This part joins the rear left landing leg to the frame of a 52 kg spraying drone.

Datum: the aircraft's centre, x to the left, y aft, heights from the flat underside of the frame's corner block.
- The block has M4 threads at (176, 138), (138, 176), (133, 137) and (155, 115).
- The leg is steel tube, 22 mm outside. Its axis meets the underside at (162, 165) and runs 103 mm outward and 134 mm aft for every 393 mm down.
- The tube's end stops 6 mm down that axis. A 4.5 mm cross hole lies 22 mm down it, square to the plane in which the skid is bent.
- Rain collects in the block above (141, 156) and must get out.

A hard landing pushes the foot up with 440 N, which is 74 N m at the block. Expect mud, fertiliser and daily hosing. 1,000 a year.

The leg leans two ways at once, which makes this awkward to mill from solid. Investment casting in A356 gives the angled barrel, plate and web in one piece, and only the screw, bolt and drain holes are drilled.

A 7 mm plate spreads the load over the four M4 screws. The barrel tapers from about 33 mm under the plate to 30 mm at its mouth, 38 mm down the leg. Just under the plate, 74 N m over about 2,640 mm³ gives 28 MPa, before counting the web. That web is 6 mm thick and runs forward, on the side that a landing pulls.

The bore is cast with draft, from 22.25 mm at the tube's end to 22.8 mm near the mouth. A step stops the tube. Flats 28 mm apart seat the cross bolt's head and nut. A 10 mm hole at (141, 156) drains the block.

The model, in CadQuery:

```python
"""Rear left socket. Its origin is where the leg's axis meets the block's underside, at (162, 165) from the aircraft's centre; z points up."""

import math
import cadquery as cq

ARM_Z = 434  # height of the arms' axes and of the frame's middle
SIDES = (1, -1)
CORNER_H = 60
CORNER_POSTS = [(176, 138), (138, 176), (133, 137), (155, 115)]  # M4, for the leg socket below and the cover above
SKID_D = 22
SKID_TRACK = 265
SKID_REAR = 299
LEG_TOP = (162, 165, ARM_Z - CORNER_H / 2)
SOCKET_D, SOCKET_LENGTH, SOCKET_SEAT, SOCKET_BOLT, SOCKET_PLATE, SOCKET_FLATS = 30, 38, 6, 22, 7, 28
SOCKET_ROOT, SOCKET_WEB, SOCKET_WEB_REACH = 34, 6, 36  # the socket swells toward its plate, and a web braces it along the skid
SOCKET_DRAIN, DRAIN_D = (141, 156), 10  # lets the water out of the block above
SOCKET_OUTLINE = [(152, 104, 6), (167, 110, 6), (187, 136, 8), (190, 172, 10), (170, 193, 10), (130, 186, 6), (124, 133, 6)]
CLEAR = {3: 3.4, 4: 4.5, 5: 5.5}


def outline(points):
    """A face through (x, y, corner radius)."""
    face = cq.Face.makeFromWires(cq.Wire.makePolygon([cq.Vector(x, y, 0) for x, y, _ in points], close=True))
    for x, y, radius in points:
        corner = min(face.Vertices(), key=lambda v: (v.Center() - cq.Vector(x, y, 0)).Length)
        face = face.fillet2D(radius, [corner])
    return face


def turned(plane, profile):
    """A body of revolution about the plane's y through (diameter, station)."""
    return cq.Workplane(plane).polyline([(d / 2, z) for d, z in profile]).close().revolve(360, (0, 0, 0), (0, 1, 0))


SKID_LEAN = math.atan2(SKID_TRACK - LEG_TOP[0], LEG_TOP[2] - SKID_D / 2)
LEG_HEIGHT = (LEG_TOP[2] - SKID_D / 2) / math.cos(SKID_LEAN)

# The skid's plane, moved to the socket's origin: x runs along the skid, z along the cross bolt
skid_plane = cq.Plane((0, 0, 0), (0, 1, 0), (math.cos(SKID_LEAN), 0, math.sin(SKID_LEAN)))
leg = (cq.Vector(SKID_REAR, 0) - cq.Vector(LEG_TOP[1], LEG_HEIGHT)).normalized()  # downward, in the skid's plane
across = cq.Vector(leg.y, -leg.x)
down = skid_plane.toWorldCoords(leg)

# x runs along the cross bolt, y down the leg
leg_plane = cq.Plane((0, 0, 0), skid_plane.zDir, skid_plane.toWorldCoords(-across))

top = outline([(x - LEG_TOP[0], y - LEG_TOP[1], r) for x, y, r in SOCKET_OUTLINE])
plate = cq.Solid.extrudeLinear(top, down * (SOCKET_PLATE / -down.z))

sleeve = (
    turned(leg_plane, [(0, -10), (SOCKET_ROOT, -10), (SOCKET_D, SOCKET_LENGTH), (0, SOCKET_LENGTH)])
    .faces(cq.selectors.DirectionMinMaxSelector(down, True))
    .edges()
    .fillet(1)
)

toe, heel = cq.Vector(-SOCKET_WEB_REACH, 0), leg * (SOCKET_LENGTH - 4)
web = (
    cq.Workplane(skid_plane)
    .polyline([cq.Vector(0, 0), toe, toe + leg * SOCKET_PLATE, heel + across * (SOCKET_D / 2 - 1), heel])
    .close()
    .extrude(SOCKET_WEB / 2, both=True)
)

bore = turned(
    leg_plane,
    [
        (0, -11),
        (SKID_D - 2.2, -11),
        (SKID_D - 1.6, SOCKET_SEAT),
        (SKID_D + 0.25, SOCKET_SEAT),
        (SKID_D + 0.8, SOCKET_LENGTH - 1),
        (SKID_D + 2, SOCKET_LENGTH),
        (0, SOCKET_LENGTH),
    ],
)

socket = cq.Workplane(obj=plate).union(sleeve).union(web).cut(bore)

for s in SIDES:  # flats under the bolt's head and nut
    flat = [(s * (SOCKET_FLATS / 2 - (z - SOCKET_BOLT) / 100), z) for z in (SOCKET_BOLT - 5, SOCKET_LENGTH)]
    socket = socket.cut(
        cq.Workplane(leg_plane)
        .polyline(flat + [(s * SOCKET_ROOT / 2, z) for _, z in flat[::-1]])
        .close()
        .extrude(9, both=True)
    )

# Trim to the block's underside
socket = socket.cut(cq.Workplane("XY").box(150, 150, 50, centered=(True, True, False)))

# Cross bolt
bolt = leg * SOCKET_BOLT
socket = socket.cut(
    cq.Workplane(skid_plane).center(bolt.x, bolt.y).circle(CLEAR[4] / 2).extrude(SOCKET_D / 2 + 1, both=True)
)

# Drain and posts
for points, d in [([SOCKET_DRAIN], DRAIN_D), (CORNER_POSTS, CLEAR[4])]:
    socket = socket.cut(
        cq.Workplane("XY")
        .pushPoints([(x - LEG_TOP[0], y - LEG_TOP[1]) for x, y in points])
        .circle(d / 2)
        .extrude(-(SOCKET_PLATE + 1))
    )

result = socket
```
